A robot pipettes into two deep well plates in an open drawer, so each must return to the same place. This part locates them on the drawer's tray. Sizes in mm, from the midpoint between two M3 studs that stand 40 either side and rise 6.5 above the tray's floor.

- Plates: SBS footprint 127.76 x 85.48, flange 2.4 high, long side across, one behind the other. Full weight 0.3 kg.
- Spring clips, 10 wide, sit on the studs and push the plates apart. Each plate's near edge must then stand 9.1 from the middle.
- Tray floor: flat 68.6 either side, 98.9 ahead, 112.9 behind.
- Above it, screw tips reach in: M4 to 66.7 from the middle, on both sides, 64.5 ahead and 50.5 behind; M3 to 98 ahead, 60 either side. The M4 screws' nuts, 7.9 across, reach in to 68.2. The part must lift straight out past them for cleaning.
- Fingers need access between the plates; well A1's corner must be recognisable.
- 70% ethanol, condensate.
- 900 a year.

Repeatable position calls for accurate walls, so both nests are milled in one set-up from 6.35 mm 6061-T6 plate, then anodised against condensate. Each nest measures 128.4 x 86.2 mm, about 0.7 mm more than the plate. The clips push the plates against the far walls, 94.6 mm from the middle, which puts their near edges at 9.1 mm.

The nests are 4.5 mm deep, more than the 2.4 mm flange, with a 0.8 mm chamfer as lead-in. Drilled corners keep the cutter's radius away from the plates' corners. A recess 96 mm wide joins the nests and gives room for clips and fingers.

Six scallops of 8 mm radius in the edge pass the screw tips by at least 0.4 mm; a straight side would catch by 1.5 mm. Because they are spaced unevenly, the part fits one way round only, so the hole that marks A1 is always at the correct corner.

A window of 100 x 60 mm in each floor saves 59 g in all.

The part in CadQuery (millimetres):

```python
"""Nest plate."""

import cadquery as cq

SIDES = (-1, 1)
CLEAR = {2.5: 2.9, 3: 3.4, 4: 4.5}
FRONT_SCREW_X = 60
SLIDE_Y = 0.5
RAIL_HOLES = (35, 150)
NEST_L, NEST_W, NEST_DEEP, NEST_LEAD, NEST_RELIEF = 128.4, 86.2, 4.5, 0.8, 5  # SBS nest
NEST_Y, NEST_PITCH, NEST_RIM, NEST_T, NEST_GRIP = 100, 103, 4, 6.35, 96
NEST_WINDOW = (100, 60, 8)
RECESS_R, RECESS_SIDE, RECESS_FRONT = 8, 2.2, 1.3  # in the nest plate's edge, so that it lifts out past the tray's nuts and screws
NEST_MARK = (-57, 36)  # the hole under the plate's corner, next to well A1
CLIP_X = 40


def drilled(body, places, d):
    return body.cut(cq.Workplane("XY").pushPoints(places).circle(d / 2).extrude(NEST_T))


def nest_blank():
    side, end = NEST_L / 2 + NEST_RIM, (NEST_PITCH + NEST_W) / 2 + NEST_RIM
    blank = cq.Workplane("XY").rect(2 * side, 2 * end).extrude(NEST_T).edges("|Z").fillet(3)
    recesses = [(s * (side + RECESS_R - RECESS_SIDE), SLIDE_Y + y - NEST_Y) for s in SIDES for y in RAIL_HOLES]
    recesses += [(s * FRONT_SCREW_X, RECESS_FRONT - RECESS_R - end) for s in SIDES]
    return drilled(blank, recesses, 2 * RECESS_R)


NEST_CORNERS = [(s * NEST_L / 2, (n * NEST_PITCH + k * NEST_W) / 2) for n in SIDES for s in SIDES for k in SIDES]
NEST_MARKS = [(NEST_MARK[0], NEST_MARK[1] + n * NEST_PITCH / 2) for n in SIDES]
NEST_CENTRES = [(0, n * NEST_PITCH / 2) for n in SIDES]

floor = cq.Workplane("XY", origin=(0, 0, NEST_T - NEST_DEEP))
pocket = (
    floor.pushPoints(NEST_CENTRES).rect(NEST_L, NEST_W).extrude(NEST_DEEP)
    .union(floor.rect(NEST_GRIP, NEST_PITCH).extrude(NEST_DEEP))  # room for fingers and clips
)
windows = (
    cq.Workplane("XY")
    .pushPoints(NEST_CENTRES)
    .rect(NEST_WINDOW[0], NEST_WINDOW[1])
    .extrude(NEST_T)
    .edges("|Z")
    .fillet(NEST_WINDOW[2])
)

# the pocket's top edges, inside the rim
rim_x, rim_y = NEST_L / 2 + 0.5, (NEST_PITCH + NEST_W) / 2 + 0.5
nest = (
    nest_blank()
    .cut(pocket)
    .edges(cq.selectors.BoxSelector((-rim_x, -rim_y, NEST_T - 0.1), (rim_x, rim_y, NEST_T + 0.1)))
    .chamfer(NEST_LEAD)
    .cut(windows)
)
nest = drilled(nest, NEST_CORNERS, NEST_RELIEF)
nest = drilled(nest, [(s * CLIP_X, 0) for s in SIDES] + NEST_MARKS, CLEAR[3])

result = nest
```
